This side plate of a mobile robot's rocking suspension carries one driven wheel; 2,000 are needed a year. Measured from the wheel axle, it turns on a 12 mm pin 70 mm ahead and 20 mm below, through a bush of 14 mm outside diameter, and a 9.5 mm thick cross beam meets its inner face with M5 threads 95, 119 and 143 mm ahead, 0.2 mm below axle height. The wheel's reducer has a 76 mm nose that passes through the plate, and a flange with M5 clearance holes at ±34 mm each way; the wheel starts 16 mm outboard of that flange. The swing of 2.5° each way ends on 15 mm wide rubber buffers: one with its top 27 mm below the axle and 62 mm behind it, one with its underside 91 mm above the axle. The wheel pushes up with 400 N, 34 mm outboard of the same flange, and the drive peaks at 34 Nm.

Everything that this plate joins lies in one plane, so it is laser-cut from 7.94 mm 6061-T6, with the holes made in a jig, and powder-coated. A flat part needs no tool but that jig.

The wheel's load gives a moment at the pivot of 400 N × 70 mm = 28 Nm, and in braking the drive's peak adds at most 34 Nm, which makes 62 Nm. The plate is about 74 mm deep there, less the 14 mm bush seat, so the stress is only about 13 MPa; the thickness serves the threads and the sideways load instead. The four M5 threads sit in the plate itself, so the reducer is screwed on from the motor's side. Its nose passes a 76.4 mm hole.

The bush seat is reamed to 14 mm. Toward the beam the plate tapers, as the moment falls.

A tail and a horn meet the buffers. The tail stands 6.1 mm above its buffer, which is (62 + 70 + 7.5) × tan 2.5°, and the horn 3.4 mm below its own. Each therefore touches at 2.5°, at the buffer's far edge.

The part in FreeCAD (millimetres):

```python
"""Rocker cheek. Drawn with x toward the rear and y up from the floor, so that the wheel axle is at (0, 75). At the ends of the swing the tail meets the buffer below it, and the horn the one above it."""

import math
import FreeCAD as App
import Part
from FreeCAD import Vector

SIDES = (1, -1)
DOWN = Vector(0, 0, -1)


def tan(degrees):
    return math.tan(math.radians(degrees))


def corners(x, y, centre=(0, 0)):
    return [(centre[0] + i * x, centre[1] + j * y) for j in SIDES for i in SIDES]


PLATE = 7.94
BEAM_T = 9.53
WHEEL_D = 150
AXLE_Z = WHEEL_D / 2
SEAT_D = 14
BLOCK_PIN_Z = 22
BASE_Z1 = 33
PILLAR_H = 148
TOP_Z0 = BASE_Z1 + PILLAR_H
CASTOR_H = 70
ROCKER_Y, ROCKER_Z, ROCKER_SWING = -70, BASE_Z1 + BLOCK_PIN_Z, 2.5
BEAM_SCREWS_Y = (-95, -119, -143)
BUFFER, TAIL_BUFFER_Y, HORN_BUFFER_Y = 15, 62, 0
NOSE_D = 76
NOSE_SCREW = 34
CLEARANCE = {3: 3.4, 3.5: 4, 4: 4.5, 5: 5.5, 6: 6.6, 8: 9}
THROUGH = PLATE + 2


def drillings(d, points, sink=0):
    """What drill, tap and countersink take away."""
    cuts = []
    for x, y in points:
        at = Vector(x, y, PLATE)
        cuts.append(Part.makeCylinder(d / 2, THROUGH, at, DOWN))
        if sink:
            cuts.append(Part.makeCone(sink / 2, d / 2, (sink - d) / 2, at, DOWN))
    return cuts


def rounded(points, radius, thickness):
    outline = Part.makePolygon([Vector(x, y, 0) for x, y in points + points[:1]])
    solid = Part.Face(outline).extrude(Vector(0, 0, thickness))
    upright = [e for e in solid.Edges if abs(e.CenterOfMass.z - thickness / 2) < 0.001]
    return solid.makeFillet(radius, upright)


BEAM_Z = CASTOR_H + BEAM_T / 2
CHEEK_HOLES = [
    *drillings(SEAT_D, [(ROCKER_Y, ROCKER_Z)], sink=SEAT_D + 1),
    *drillings(5, corners(NOSE_SCREW, NOSE_SCREW, (0, AXLE_Z))),
    *drillings(CLEARANCE[5], [(y, BEAM_Z) for y in BEAM_SCREWS_Y]),
]

drop, rise = [BUFFER + (y - ROCKER_Y + BUFFER / 2) * tan(ROCKER_SWING) for y in (TAIL_BUFFER_Y, HORN_BUFFER_Y)]
tail, horn, half = BASE_Z1 + drop, TOP_Z0 - rise, 46
below = [(-152, 64), (ROCKER_Y - 20, 39), (-52, 39), (-42, AXLE_Z - half), (half, AXLE_Z - half), (half, tail), (TAIL_BUFFER_Y + 12, tail)]
above = [(TAIL_BUFFER_Y + 12, 72), (half, AXLE_Z + half), (HORN_BUFFER_Y + 14, horn), (HORN_BUFFER_Y - 10, horn), (-half, AXLE_Z + half), (-152, 84)]
cheek = rounded(below + above, 4, PLATE)
nose = Part.makeCylinder(NOSE_D / 2 + 0.2, PLATE + 2, Vector(0, AXLE_Z, -1))

result = cheek.cut([nose, *CHEEK_HOLES])
Part.show(result)
```
